On the belly of a talking figure, a round badge has to sit exactly where the voice comes out.
- The surface is painted ABS, upright, curved from side to side at a radius of 1,000 mm. The badge is centred 783 mm above the floor.
- Behind it are sound slots 2.5 mm wide, spread over an area 133 mm wide, from 715 to 862 mm high. The badge should hide most of them; the ends may show.
- Speech must pass with little loss.
- The plain panel is about 270 mm wide, and a notice begins at 929 mm above the floor.
- At least 130 mm across. It carries no load beyond a touching hand.
- Indoors. Two a year, supplied without artwork.

A film or plate over the slots would muffle the speech, so the badge is open-weave polyester grille cloth, 0.5 mm thick. It is cut flat by laser, and the beam melts the cut threads together, so the edge doesn't fray and needs no hem or ring.

The disc is 152 mm across and covers the middle of the slotted area. The outermost slot ends lie up to about 94 mm from its centre and stay visible round the rim. Covering those too would take a disc of about 188 mm.

Glue goes on the rim only; across the whole face it would fill the weave and the slots. The cloth follows the panel's single curve without folds, bowing by 76² / (2 x 1,010) = 2.9 mm from middle to edge. How much sound it costs is to be measured.

The part in CadQuery (millimetres):

```python
"""Emblem: the round badge. The origin is the middle of its back, 783 mm above the floor; x runs across the panel, y up and z out of it."""

import cadquery as cq

FILM_T, FILM_BOW = 0.5, 1010
NOTICE_H = 172
EMBLEM_D = 152


def film(outline, radius=FILM_BOW):
    """A sheet bowed from side to side with the panel; radius is that of the sheet's back, drawn slightly flatter than the panel's 1,000 mm."""
    sheet = (
        cq.Workplane("XZ")
        .center(0, -radius)
        .circle(radius + FILM_T)
        .circle(radius)
        .extrude(NOTICE_H, both=True)
    )
    return outline.extrude(20, both=True).intersect(sheet)


outline = cq.Workplane("XY").circle(EMBLEM_D / 2)

result = film(outline)
```
